Leads pass through the middle of a robot arm's joint, inside a hollow shaft that spins at up to 333 rpm. They need a guard that turns slowly with the arm's next link, and that also turns an encoder's rotor.

Positions along the joint's axis, from the worm's plane:
- Spinning shaft: 15 mm bore, from -13 to 22.3 mm. It must not be touched.
- Driving ring, fixed to the next link: 14.05 mm bore, from 23 to 37.8 mm.
- Encoder's rotor: 14.3 mm bore, from -13.7 to a shoulder at -17.5 mm. It runs in its own bearing and is bonded on last.
- The leads' largest plug needs about 12.5 mm clear.
- Torque: only the drag of a small bearing.
- Some grease may reach it.
- Needed: 80 a year.

There is 15 mm outside and 12.5 mm inside, so the wall has to be thin. A 14 mm tube with a 0.5 mm wall leaves 0.5 mm all round to the spinning shaft and a 13 mm bore for the plug. A plastic tube this thin could flex until it rubbed. Stainless 304 stays straight and is sold drawn to this size. Stock tube can be 0.1 mm over or under, though, and the driving ring leaves only 0.05 mm, so it is ordered with its outside held to between 13.95 and 14 mm.

The tube is 55 mm long, from -17.2 to 37.8 mm. It fills the driving ring's whole bore, 14.8 mm, and that long glued joint keeps it in line with the axis, provided it sets straight. A tube of 13.95 mm has 0.1 mm of play in the ring and could set 0.3 mm off the axis at its far end, where the rotor's bore leaves less than 0.2 mm all round. A fixture therefore holds that end central to the ring until the glue has set. At the other end it enters the rotor by 3.5 mm and stops 0.3 mm before the shoulder, so the rotor's own bearing sets its place.

With so little torque it needs no pin or key. It is sawn to length, which leaves its ends sharp: the leads would chafe on them as the joint turns, and a burr outside would jam in the driving ring. Both ends are therefore deburred inside and out, and their inner edges rounded by 0.2 mm, before the tube is fitted. It has no other feature. The limits on the tube's outside and the fixture for gluing have no shape in the model, and stand in it as notes.

The model, in CadQuery:

```python
"""Joint cable tube."""

import cadquery as cq

CUP_Y = 35.8
TRUMPET_SEAT = 17.5
FLAT_SPLINE_Z = 15
FLAT_SET_L = 17
FLAT_BOSS_T = 3
CABLE_TUBE_D = 14  # ordered at 13.95 to 14
EDGE_R = 0.2  # on the inner edges, where the leads rub; the outer ones are only deburred
CUP_FLOOR, CABLE_TUBE_TOP, CABLE_TUBE_END = CUP_Y - 5.3, CUP_Y + 3.5, TRUMPET_SEAT - 0.3
NUT_RING_SHIFT = FLAT_SPLINE_Z + FLAT_SET_L - FLAT_BOSS_T - CUP_FLOOR
low = -CABLE_TUBE_END  # a fixture holds this end central to the driving ring until the glue has set
high = CABLE_TUBE_TOP + NUT_RING_SHIFT

tube = (
    cq.Workplane("XY")
    .workplane(offset=low)
    .circle(CABLE_TUBE_D / 2)
    .circle(CABLE_TUBE_D / 2 - 0.5)
    .extrude(high - low)
    .edges(cq.selectors.RadiusNthSelector(0))
    .fillet(EDGE_R)
)

result = tube
```
